Two metal connector shells stand side by side on a motor. One is earthed directly; the other needs a bond to it of less than 0.1 Ω. Please design that link.

It is to use screws that are there anyway: the inner front screw of each flange. Their centres are 12.2 mm apart, on the same level. They are M2.5 pan heads, 5 mm across the head, and have 0.8 mm of length to spare. Behind each screw rises the round neck of its receptacle, so keep to the front side. The link is laid in place before the screws go in. It lies outside the seals, where coolant mist reaches it, and carries no mechanical load.

10,000 a year.

A stamped strap would need a tool. A piece of 0.6 mm stainless wire with an eye bent at each end does the same, fits within the screw length to spare, and doesn't rust in coolant mist.

Each eye is bent to a 1.6 mm radius on the wire's centre line. That leaves 2.6 mm inside for the 2.5 mm screw and 3.8 mm outside, well under the 5 mm head. It wraps 190°, just over half a turn. That leaves a mouth of 2.58 mm, so a single eye could slip sideways off its 2.5 mm screw. But the two mouths face each other, so each screw keeps the other's eye in place, and it needs no closed loop.

The straight run joins both eyes along their front side, clear of the necks. Both eyes bend the same way, so the piece lies flat.

Stretched out it is 12.2 + 2 × 5.3 = 22.8 mm long. At 0.72 µΩ·m and 0.283 mm² that is 0.06 Ω even from tip to tip.

The part in CadQuery (millimetres):

```python
"""Cross wire."""

import math

import cadquery as cq

PORT_X = 16
PLUG_PITCH = 19.8  # M23 receptacle flange
WIRE_D, WIRE_EYE_R, WIRE_WRAP = 0.6, 1.6, 190  # the cross wire that bonds both shells
WIRE_SPAN = 2 * PORT_X - PLUG_PITCH  # between the two inner screws

tip = math.radians(270 - WIRE_WRAP)
mid = math.radians(270 - WIRE_WRAP / 2)
tip_x, tip_y = WIRE_SPAN / 2 - WIRE_EYE_R * math.cos(tip), WIRE_EYE_R * math.sin(tip)
mid_x, mid_y = WIRE_SPAN / 2 - WIRE_EYE_R * math.cos(mid), WIRE_EYE_R * math.sin(mid)

path = (
    cq.Workplane("XY")
    .moveTo(-tip_x, tip_y)
    .threePointArc((-mid_x, mid_y), (-WIRE_SPAN / 2, -WIRE_EYE_R))
    .lineTo(WIRE_SPAN / 2, -WIRE_EYE_R)
    .threePointArc((mid_x, mid_y), (tip_x, tip_y))
)

wire_end = cq.Plane(
    origin=(-tip_x, tip_y, 0),
    xDir=(0, 0, 1),
    normal=(-math.sin(tip), math.cos(tip), 0),
)
wire = cq.Workplane(wire_end).circle(WIRE_D / 2).sweep(path)

result = wire
```
